A cloth gripper on a robot tool stands on a post, and the post is held in a clamp under a frame rail. Please do the post.

Datum is the rail's centre. The gripper's flat underside rests on the post 61 mm above it. From that underside a spigot, 11.94 mm thick and 27 mm long, points down into the post; it has a flat centred 19 mm below the post's top, for locking it against turning and pulling out. The clamp has a 20 mm bore and grips from 12.5 to 28.5 mm below the datum. The fitter must be able to raise the gripper by 20 mm, with the clamp still gripping over its full height, and turn it to any heading. The robot presses down with 100 N. The whole tool hangs on a robot wrist, so grams count. 192 a year.

Any height and any heading mean a plain round post, so it is turned from 6061-T6 bar at 20 mm to suit the clamp.

Length follows from the clamp: 61 mm up, 28.5 mm down and 20 mm in reserve make 109.5 mm, so 110 mm.

The top has a 12 mm socket, 29 mm deep. The spigot is 27 mm long, so it can't touch bottom and the gripper always rests on the post's end face. A cross hole for an M4 set screw, 19 mm down, meets the spigot's flat. The wall there is 4 mm, which gives the thread more than five turns.

Below the socket an 11 mm bore runs right through. It removes 21 g and leaves a post of about 64 g. The weakest section, at the cross hole, keeps about 185 mm² of metal, so 100 N makes only 0.5 MPa. Small chamfers at the ends help it into the clamp and the spigot into the socket.

The model, in CadQuery:

```python
"""Stem: the gripper's post. z = 0 is its top end, 61 mm above the rail's centre, and z points up."""

import cadquery as cq

LEAD_IN = 0.5
STEM_D = 20
SPIGOT_D = 12
STEM_L, STEM_BORE, STEM_SOCKET, STEM_SCREW_AT = 110, 11, 29, 19

stem = (
    cq.Workplane("XY")
    .circle(STEM_D / 2)
    .extrude(-STEM_L)
    .faces("|Z")
    .edges()
    .chamfer(LEAD_IN)
    .faces(">Z")
    .workplane(origin=(0, 0, 0))
    .cboreHole(STEM_BORE, SPIGOT_D, STEM_SOCKET)
    .faces(">Z")
    .edges(cq.selectors.RadiusNthSelector(0))
    .chamfer(LEAD_IN)
)
screw_hole = cq.Workplane("XZ", origin=(0, 0, -STEM_SCREW_AT)).circle(4 / 2).extrude(STEM_D)

result = stem.cut(screw_hole)
```
